- Passes a bolt's clamping force from an aluminium head into the end of a steel tube, in a belt tensioner.
- Datum: tube axis; tube end at z = 0, head's underside at z = 2; bolt toward +y.
- Tube end: 16.3 mm inside, about 18.4 mm outside.
- Bolt: M8 at y = 4, head 14 mm across flats, 12.5 kN.
- The head's stem passes through: 16.1 mm round, cut flat at y = 3 on the bolt's side.
- A loose thrust washer of 24.3 mm bore turns round the ring.
- Temperature to 120 °C.
- 300,000 a year, at the lowest piece cost.

The bolt stands inside the tube's bore, so much of its head presses where the tube gives no support. A ring with a plain round hole would leave that gap open. This hole follows the stem instead: 16.3 mm round, closed by an edge at y = 3.5, with an 8.5 mm opening for the bolt. Steel then reaches in beside the bolt and bridges to the tube's end.

The ring is spring steel, 2 mm thick to fill the space exactly. At 24 mm outside it leaves the washer 0.15 mm all round.

It is flat, so one stroke of a compound die pierces and blanks it from hard strip, without later hardening. The narrowest web, outside the bolt, is 12 - 8.25 = 3.75 mm, well over the strip's thickness. Corners of 1 mm ease the points where the two openings meet.

The model, in FreeCAD:

```python
"""Support ring. Its hole follows stem and bolt, so that steel lies under the bolt's head."""

import math

import FreeCAD as App
import Part
from FreeCAD import Vector

THROW = 4
RING_D, RING_T, RING_HOLE, RING_CORNER = 24, 2, 8.5, 1
TUBE_BORE = 16.3
STEM_FLAT = 3
FLAT_PLAY = 0.5

flat = STEM_FLAT + FLAT_PLAY
stem_x = math.sqrt((TUBE_BORE / 2) ** 2 - flat**2)
bolt_x = math.sqrt((RING_HOLE / 2) ** 2 - (flat - THROW) ** 2)

# A round with the stem's flat on the bolt's side, opened by the bolt's hole
stem_left, stem_right = Vector(-stem_x, flat, 0), Vector(stem_x, flat, 0)
bolt_left, bolt_right = Vector(-bolt_x, flat, 0), Vector(bolt_x, flat, 0)
outline = [
    Part.Arc(stem_left, Vector(0, -TUBE_BORE / 2, 0), stem_right),
    Part.LineSegment(stem_right, bolt_right),
    Part.Arc(bolt_right, Vector(0, THROW + RING_HOLE / 2, 0), bolt_left),
    Part.LineSegment(bolt_left, stem_left),
]
hole = Part.Face(Part.Wire([c.toShape() for c in outline])).extrude(Vector(0, 0, RING_T))
ring = Part.makeCylinder(RING_D / 2, RING_T).cut(hole)

# Upright edges at the ends of the flat
corners = [
    e
    for e in ring.Edges
    if abs(e.CenterOfMass.y - flat) < 0.01 and abs(e.CenterOfMass.z - RING_T / 2) < 0.01
]
result = ring.makeFillet(RING_CORNER, corners)
Part.show(result)
```
